Beam under the battery of a survey robot. It spans two upright brackets and holds the pack's fixings through a thin floor.

- Datum: the robot's centre plane, at the floor's underside.
- Brackets: inner faces at ±223 mm, 12 mm thick, each with one 9 mm hole 15 mm down. At the rear beam, each bracket has a 2 mm guard outside it; at the front beam there is none.
- Battery fixings: M6 studs at ±122 mm that reach 8 mm below the datum. Their place may vary by a millimetre or two.
- Floor: 2.5 mm sheet that lies on the beam.
- From below, the fingers of a lifting sledge stop on the rear beam, 30 mm down and about 204 mm from the centre.
- Load: half of an 18 kg pack at 3 g, about 265 N, over the middle 220 mm.
- Damp and dusty below the floor.
- 20 a year.

Studs that may wander along the beam suit a slot better than fixed threads. A bought 30 × 30 mm profile with 8 mm slots takes an M6 slot nut anywhere along its top. It needs no drilling there, and its 30 mm depth meets the sledge's fingers.

Extruded 6063-T6 comes ready made, so the only work is to saw it to 446 mm and tap its ends. The sawn length sets the distance between the brackets.

The profile's 6.8 mm core takes an M8 thread 24 mm deep at each end. A 30 mm screw through bracket and guard enters it by 16 mm, or by 18 mm where there is no guard. One central screw an end is enough, since the floor lies on the beam and the studs clamp it down, which keeps the beam from turning. Powder coating matches the damp place.

CAD program (FreeCAD, mm):

```python
"""Cross rail. Lies under the battery, between the knee brackets. x runs along it; the origin is in its middle, 15 mm below the floor's underside"""

import math
import FreeCAD as App
import Part
from FreeCAD import Vector

HULL_Y = 235
HULL_T = 12
RAIL = 30
SLOT_W, SLOT_LIP, SLOT_ROOM, SLOT_DEPTH, RAIL_CORE = 8.2, 2.2, 16.5, 9, 6.8  # 30 x 30 profile, slot 8
HULL_INSIDE = HULL_Y - HULL_T


def sin(angle):
    return math.sin(math.radians(angle))


def cos(angle):
    return math.cos(math.radians(angle))


def facing(at, way):
    """The place whose z axis points that way."""
    return App.Placement(Vector(*at), App.Rotation(Vector(0, 0, 1), Vector(*way)))


def drilled(shape, d, depth, places):
    """Flat-ended holes, from each place against its z axis."""
    hole = Part.makeCylinder(d / 2, depth, Vector(0, 0, -depth))
    for place in places:
        shape = shape.cut(hole.transformed(place.toMatrix()))
    return shape


def rail_outline():
    """The corners of the slotted profile."""
    h, lip, floor = RAIL / 2, RAIL / 2 - SLOT_LIP, RAIL / 2 - SLOT_DEPTH
    half = [(h - 1, h), (SLOT_W / 2, h), (SLOT_W / 2, lip), (SLOT_ROOM / 2, lip), (SLOT_ROOM / 2, floor + 4.6), (SLOT_ROOM / 2 - 4.6, floor)]
    side = half + [(-u, v) for u, v in half[::-1]]
    return [(round(u * cos(a) - v * sin(a), 3), round(u * sin(a) + v * cos(a), 3)) for a in (0, 90, 180, 270) for u, v in side]


CORE_THREAD = 24

corners = [Vector(-HULL_INSIDE, y, z) for y, z in rail_outline()]
profile = Part.Face(Part.makePolygon(corners + corners[:1]))
rail = profile.extrude(Vector(2 * HULL_INSIDE, 0, 0))
rail = rail.cut(Part.makeCylinder(RAIL_CORE / 2, 2 * HULL_INSIDE, Vector(-HULL_INSIDE, 0, 0), Vector(1, 0, 0)))
rail = drilled(rail, 8, CORE_THREAD, [facing((s * HULL_INSIDE, 0, 0), (s, 0, 0)) for s in (-1, 1)])

result = rail
Part.show(result)
```
